- Job: the fixed centre that carries a shaft's end on a lathe or grinder. The work turns on it in grease, or it turns with the work.
- Datum: the gauge plane of a Morse 4 socket, 31.267 mm across, narrowing rearwards at 1:19.254 on the diameter. Friction in the socket must hold the part.
- Rear end 102.5 mm behind the datum, pushed out by a flat ejector at least 12 mm across.
- Front end 50 to 65 mm ahead of the datum, and still 50 after 6 mm of regrinding on ordinary wheels.
- Work's centre holes: 60°, pilots 1.6 to 12.5 mm, largest mouth 26.5 mm.
- Worst load: 4.9 kN across and 3 kN rearwards, in a hole with an 8 mm pilot and 17 mm mouth.
- Run-out, front cone to shank: 0.005 mm.
- At most 35 mm wide outside the socket.
- Coolant, then long storage.
- 3,000 a year; no forming dies.

Regrinding settles the material. Taking 6 mm off the length removes 3 mm from a 60° cone's flank, more than a thin hardened case, so the part is O1 tool steel hardened right through. It is turned from bar, then ground.

The point stands 57.5 mm out, which leaves 51.5 mm after regrinding. Its tip is blunted to 1 mm, so it doesn't chip yet stands free in a 1.6 mm pilot. The 31.6 mm head covers the 26.5 mm mouth and meets the taper without a shoulder that could stop it seating.

The load acts 47.5 mm ahead of the socket: 233 N m, or 78 MPa, which is little for this steel.

At the back, a 24.5 mm tail keeps ejector bruises off the taper and lets the grinding wheel run out. The rear centre hole carries the part in making and leaves a flat ring for the ejector. The cone is ground last, located from the shank, to hold the run-out.

CAD program (CadQuery, mm):

```python
"""Centre. The tip lies at the origin, the axis along X."""

from math import radians, tan
import cadquery as cq

LENGTH = 160
HEAD_D = 31.6
POINT_ANGLE = 60
TIP_D = 1  # blunted against chipping; it seats in centre holes from 0.8 x 1.7
GAUGE_D = 31.267
TAPER = 1 / 19.254  # on the diameter
SHANK_LENGTH = 102.5  # gauge plane to rear face
TAIL_D = 24.5
TAIL_LENGTH = 9
ROOT_RADIUS = 1
EDGE_RADIUS = 0.5
PILOT_D = 4
PILOT_DEPTH = 7.5
DRILL_ANGLE = 118
SEAT_D = 8.5
SEAT_ANGLE = 60
HEAD_X = (HEAD_D - TIP_D) / 2 / tan(radians(POINT_ANGLE / 2))
GAUGE_X = LENGTH - SHANK_LENGTH
TAPER_X = GAUGE_X - (HEAD_D - GAUGE_D) / TAPER
STEP_X = LENGTH - TAIL_LENGTH
SMALL_D = GAUGE_D - (STEP_X - GAUGE_X) * TAPER
TAIL_X = STEP_X + (SMALL_D - TAIL_D) / 2  # the step is a 45 degree lead-in
SEAT_DEPTH = (SEAT_D - PILOT_D) / 2 / tan(radians(SEAT_ANGLE / 2))
HOLE_DEPTH = PILOT_DEPTH + PILOT_D / 2 / tan(radians(DRILL_ANGLE / 2))

# Point, head, taper and tail
centre = (
    cq.Workplane("XY")
    .polyline([(0, 0), (LENGTH, 0), (LENGTH, TAIL_D / 2), (TAIL_X, TAIL_D / 2), (STEP_X, SMALL_D / 2),
               (TAPER_X, HEAD_D / 2), (HEAD_X, HEAD_D / 2), (0, TIP_D / 2)])
    .close()
    .revolve(360, (0, 0, 0), (1, 0, 0))
)
centre = (
    centre.edges("%CIRCLE")
    .edges(cq.selectors.NearestToPointSelector((TAIL_X, 0, 0)))
    .fillet(ROOT_RADIUS)
)
centre = centre.edges("%CIRCLE").edges(">X").fillet(EDGE_RADIUS)

# Centre hole
hole = (
    cq.Workplane("XY", origin=(LENGTH, 0, 0))
    .polyline([(0, 0), (0, SEAT_D / 2), (-SEAT_DEPTH, PILOT_D / 2), (-PILOT_DEPTH, PILOT_D / 2),
               (-HOLE_DEPTH, 0)])
    .close()
    .revolve(360, (0, 0, 0), (1, 0, 0))
)

result = centre.cut(hole)
```
